Two single-acting rams raise a stacker's mast, and together they push 44.2 kN. The pump gives 200 bar, the relief valve opens at 220, and the oil acts on the plunger's full section. Design the plunger.

Its lower end seats in a bronze guide, 28 mm above the guide's foot, held by an M12 screw that reaches 21 into the plunger. Its upper end takes a 36 mm long tip with an M12 stud, 18 long, which pushes through a ball seat and so passes on no bending. From the guide's seat to the tip's shoulder is 1,457. A stop sleeve of 44 bore slides over the plunger.

The gland's seals and guide band will be ordered to your diameter. They rub on it at every lift, in warehouse dust. At assembly they slide on over the tip, which is as thick as the plunger and has a cone at its top to lead them.

Pressure sets the diameter. At 200 bar, 44.2 kN needs 2,210 mm², or two plungers of 37.5 mm. The next round size is 40, which works at 176 bar and goes through the 44 mm sleeve.

Buckling is then no concern. Between guide and ball seat the column is 1,521 long, and pinned at both ends it carries π² × 210,000 × 125,700 / 1,521² = 113 kN. At relief pressure each plunger gets 28.

The seals want a hard, smooth surface over the whole length. So I start from hardened, ground shaft steel, saw it to 1,457, tap both ends and have it chromed. The outside is one plain cylinder, without a step or groove to cut a seal. Its upper edge is rounded to a radius of 0.5 before the plunger is chromed. Only the thread centres the tip, so a sharp corner here could stand proud by a tenth of a millimetre and nick the seals as the gland goes on.

Both threads are M12 and 24 deep, enough for the 21 mm screw and the 18 mm stud.

The part in CadQuery (millimetres):

```python
"""Ram rod."""

import cadquery as cq

PITCH = {3: 0.5, 4: 0.7, 5: 0.8, 6: 1, 8: 1.25, 10: 1.5, 12: 1.75, 16: 1.5}
BAY_FLOOR = 103
ROD_D = 40
FOOT_H = 85
FOOT_SPIGOT = 8
GUIDE_H = 28
TIP_H = 36
BALL_SEAT_H = 8
HEAD_Z = 1725
ROD_L = HEAD_Z - BALL_SEAT_H - TIP_H - GUIDE_H - FOOT_SPIGOT - FOOT_H - BAY_FLOOR


def tapped(d, depth):
    """Blind threads, with the tap drill three pitches deeper."""
    drill = round(d - PITCH[d] + 0.01, 1)
    drill_depth = depth + 3 * PITCH[d]
    return (
        cq.Workplane("XZ")
        .polyline([
            (0, 0),
            (d / 2, 0),
            (d / 2, depth),
            (drill / 2, depth),
            (drill / 2, drill_depth),
            (0, drill_depth + 0.3 * drill),
        ])
        .close()
        .revolve(360, (0, 0, 0), (0, 1, 0))
    )


thread = tapped(12, 24)

result = (
    cq.Workplane("XY")
    .circle(ROD_D / 2)
    .extrude(ROD_L)
    .faces(">Z")
    .edges()
    .fillet(0.5)  # the gland's seals pass this edge on their way from the tip
    .cut(thread)
    .cut(thread.rotate((0, 0, 0), (1, 0, 0), 180).translate((0, 0, ROD_L)))
)
```
